- Drives the hollow input of a robot's base reducer from a motor that sits beside the axis.
- Datum: the input's end face, 100 mm across. It has a 70 mm spigot, 6 mm long, and six M5 threads, 15 deep, on an 85 mm circle.
- A fixed cable tube, 60 mm outside, passes through the middle.
- Pinion: module 2, 26 teeth, 110 mm between axes; its teeth stand from 2 mm below the face to 20 above.
- A ceiling lies 30 mm above the face.
- Peak torque 78 N m, up to 1,240 rpm, both ways, in grease.
- 200 a year. The shop hobs teeth but does not grind them.

At 110 mm between axes, 26 teeth of module 2 call for 84 here. At 78 N m the teeth push with 78 / 0.084 = 930 N. Over an 18 mm face that is about 60 MPa at the root, light for case-hardened 16MnCr5. Hardening is there for wear under constant reversals.

At 18 mm the wheel lies within the pinion's width, and its screw heads stay 7 mm below the ceiling. The 70 mm bore centres on the spigot and clears the cable tube by 5 mm all round. Six 5.5 mm holes on the 85 mm circle leave 4.75 mm of steel to the bore. There is no hub, since the reducer carries the wheel.

The blank is turned, hobbed and drilled, then hardened, and only the bore is ground. The teeth keep their hardening distortion, so they are cut 0.12 mm thin. That costs some backlash, and noise at full speed.

The model, in CadQuery:

```python
"""J1 gear."""

import math
import cadquery as cq

CLEARANCE = {3: 3.4, 4: 4.5, 5: 5.5, 6: 6.6, 8: 9, 10: 11, 12: 13.5, 16: 17.5, 24: 25}
LEAD_IN = 0.5

module, teeth, width, bore = 2, 84, 18, 70
J1_GEAR_PCD = 85
BACKLASH = 0.12


def involute(module, teeth, radius, backlash):
    """Half a tooth's angle at that radius, for a 20 degree pressure angle."""
    pitch, angle = module * teeth / 2, math.radians(20)
    at = math.acos(min(1, pitch * math.cos(angle) / radius))
    return math.pi / (2 * teeth) - backlash / (2 * pitch) + math.tan(angle) - angle - math.tan(at) + at


def toothed(flank, teeth):
    """A wheel's outline from one flank's (radius, half angle) points, root first; a tooth lies on +x."""
    polar = lambda r, a: (r * math.cos(a), r * math.sin(a))
    (root, root_half), (tip, tip_half), step = flank[0], flank[-1], 2 * math.pi / teeth
    shape = cq.Workplane("XY")
    for a in (k * step for k in range(teeth)):
        shape = (
            shape.spline([polar(r, a - half) for r, half in flank])
            .threePointArc(polar(tip, a), polar(tip, a + tip_half))
            .spline([polar(r, a + half) for r, half in flank[::-1]])
            .threePointArc(polar(root, a + step / 2), polar(root, a + step - root_half))
        )
    return shape.close()


radii = [module * (teeth / 2 + h) for h in (-1.25, -0.8, -0.35, 0.1, 0.55, 1)]
part = toothed([(r, involute(module, teeth, r, BACKLASH)) for r in radii], teeth).extrude(width)

result = (
    part.faces(">Z").workplane(origin=(0, 0, width))
    .hole(bore)
    .edges(cq.selectors.RadiusNthSelector(0))
    .chamfer(LEAD_IN)
    .faces(">Z").workplane(origin=(0, 0, width))
    .polarArray(J1_GEAR_PCD / 2, 30, 360, 6)
    .hole(CLEARANCE[5])
)
```
